To free a drive, a finger presses this touch piece on a steel latch spring, with up to 15 N, and it must be easy to spot inside a dark server. Measure from the spring's 1.6 mm hole. The spring is 0.3 mm thick and upright. Its strip is 13 mm wide and ends 2.5 mm above the hole; side wings run out to 9.4 mm each way, from 4.9 mm below the hole to 1.5 mm above, and there bend forward into barbs. A wall stands 3.2 mm in front of the spring. Its top is 2.8 mm above the hole, with a notch 18.2 mm wide for the finger. Behind the spring, 3.4 mm is free, of which the press needs 2 mm. At four a tray, 80,000 are needed a year.

Colour and a finger-sized face call for a moulding, in orange V-0 PC-ABS. It is 18.6 mm wide, which keeps it just inside the bends of the barbs, and it rises 6 mm above the hole, so that 3.2 mm shows over the wall.

A back plate, 1.2 mm thick, lies behind the spring and is riveted to it through one hole. That leaves 2.2 mm for the press. Above the spring the plate joins a front part 3 mm deep, which stays just clear of the wall. From there a cheek runs down each side, in front of the wings.

The cheeks are relieved by 0.5 mm at the back, so the 0.3 mm wings are not pinched. The space between them stays open for the rivet's head. Two small pockets core out the thick shoulders, which would otherwise sink.

The model, in FreeCAD:

```python
"""Release tab. The latch spring, here the leaf, has its hole at x 0, z 19.5 and its back face at y -26.5; +y is behind it, z is up."""

import FreeCAD as App
import Part
from FreeCAD import Vector

SIDES = (-1, 1)
LEAF_Y = -26.5
WING_TOP = 21
WING_GAP = 0.5
TAB_W = 18.6
TAB_Z = 25.5
TAB_BACK = 1.2
TAB_RIVET_Z = 19.5
TAB_RIVET_D = 1.5


def mirrored(corners):
    """The corners of a right half, then those of the left half."""
    return corners + [(-x, z) for x, z in reversed(corners)]


def front(corners, y):
    """Face with the corners (x, z) at y."""
    points = [Vector(x, y, z) for x, z in corners]
    return Part.Face(Part.makePolygon(points + points[:1]))


w, depth = TAB_W / 2, 3
tab = front(
    mirrored([(4, TAB_Z - 1.2), (4, 22.2), (w - 1.8, 22.2), (w - 1.8, 14), (w, 14), (w, TAB_Z)]),
    LEAF_Y,
).extrude(Vector(0, -depth, 0))
for s in SIDES:
    tab = tab.cut(Part.makeBox(2.2, depth, 1.4, Vector(s * 6.4 - 1.1, LEAF_Y - depth, 23.8 - 0.7)))

# room for the leaf's wings
wing_room = Part.makeBox(TAB_W, WING_GAP, WING_TOP + 0.2 - 14, Vector(-w, LEAF_Y - WING_GAP, 14))

back = front(
    mirrored([(w - 2.3, 17), (w - 2.3, WING_TOP + 0.2), (w, WING_TOP + 0.2), (w, TAB_Z)]),
    LEAF_Y,
).extrude(Vector(0, TAB_BACK, 0))
back = back.cut(
    Part.makeCylinder(TAB_RIVET_D / 2 + 0.05, TAB_BACK, Vector(0, LEAF_Y, TAB_RIVET_Z), Vector(0, 1, 0))
)

result = tab.cut(wing_room).fuse(back).removeSplitter()
top_corners = [
    e for e in result.Edges
    if e.BoundBox.ZMin > TAB_Z - 0.01 and e.BoundBox.XLength < 0.01
]
result = result.makeFillet(0.8, top_corners)
Part.show(result)
```
